This is the bottom of a dry, welded valve box on an underwater crawler that works 20 m down, so 2 bar press on it from outside. Take the middle of its rear lower edge as datum, x forward. The rear wall stands on it, with its outer face at x = 0. The box's side plates are 364 mm apart. The front wall's inner face is at x = 509, where the floor's underside must be 26 mm higher. Below, two hull plates carry it from x = 110 to 485, with 228 mm between them; their tops run level to x = 396 and then climb at 13°. Leaked oil or water must drain through a G1/4 plug near the rear. We need 60 a year.

The floor must be tight, weldable and stiff between the hull plates. I take 6 mm S235. As a long strip held at both hull plates, it sees 0.2 × 228² / (2 × 6²) = 144 MPa, under the steel's 235. But the hull plates hang from the floor alone, so the water's push goes on to the side plates, through the 58 mm of floor outside each 10 mm hull plate. There it bends the floor by 0.2 × 182 × 58 − 0.2 × 58² / 2 = 1775 N mm per millimetre of length, which the two edges of that strip share: 148 MPa if they share it evenly, 296 if one takes it all. The hull plates also end 110 mm short of the rear edge. So a pressure test must prove the whole floor, and that last stretch above all.

One laser-cut plate, 364 wide, is bent once by 13° to follow the hull. Two plates would put a seam across the box, and one more weld that could leak. The inside radius of the bend is 8 mm.

The drain is a G1/4 thread straight in the plate, 22 mm from the rear edge and 20 mm right of the middle, on the low, level part. Six millimetres give four and a half turns, enough for a plug with a sealing ring. The lower rear edge stays open to the hand, so it gets a 0.3 mm chamfer.

CAD program (CadQuery, mm):

```python
"""Box floor. The brief's datum, the middle of the rear lower edge, lies at x = -300, y = 0, z = 262; y points left."""

import math
import cadquery as cq

PLATE = 8  # frames and side plates
WALL = 6  # walls, cheeks and brackets
EDGE_BREAK = 0.3  # chamfer on the open edges of pieces too long for the tumbler; it is drawn where it is made by hand
BODY_Y, BOX_REAR, BOX_FRONT = 190, -300, 215
BOX_Y = BODY_Y - PLATE
FLOOR_Z = 262
BOX_FLOOR = FLOOR_Z + WALL
FLOOR_KNEE, FLOOR_RISE = 95, 13  # the floor rises toward the front wall
G14_THREAD = 13.16  # ISO 228 threads
DRAIN_PLUG = (-278, -20)


def polar(r, angle):
    return r * math.cos(math.radians(angle)), r * math.sin(math.radians(angle))


def step(point, length, angle):
    dx, dy = polar(length, angle)
    return point[0] + dx, point[1] + dy


RAMP_L = (BOX_FRONT - WALL - FLOOR_KNEE - polar(WALL / 2, FLOOR_RISE)[1]) / math.cos(math.radians(FLOOR_RISE))

knee = (FLOOR_KNEE, FLOOR_Z + WALL / 2)
front = step(knee, RAMP_L, FLOOR_RISE)
miter = WALL / 2 * math.tan(math.radians(FLOOR_RISE / 2))
lower_knee = (FLOOR_KNEE + miter, FLOOR_Z)
upper_knee = (FLOOR_KNEE - miter, BOX_FLOOR)

floor = (
    cq.Workplane("XZ")
    .polyline([
        (BOX_REAR, FLOOR_Z),
        lower_knee,
        step(front, WALL / 2, FLOOR_RISE - 90),
        step(front, WALL / 2, FLOOR_RISE + 90),
        upper_knee,
        (BOX_REAR, BOX_FLOOR),
    ])
    .close()
    .extrude(BOX_Y, both=True)
)
floor = floor.edges("|Y").edges(cq.selectors.NearestToPointSelector((upper_knee[0], 0, upper_knee[1]))).fillet(PLATE)
floor = floor.edges("|Y").edges(cq.selectors.NearestToPointSelector((lower_knee[0], 0, lower_knee[1]))).fillet(PLATE + WALL)
floor = (
    floor.copyWorkplane(cq.Workplane("XY", origin=(0, 0, BOX_FLOOR)))
    .pushPoints([DRAIN_PLUG])
    .hole(G14_THREAD, WALL)
)
floor = floor.faces("<X").edges("<Z").chamfer(EDGE_BREAK)

result = floor
```
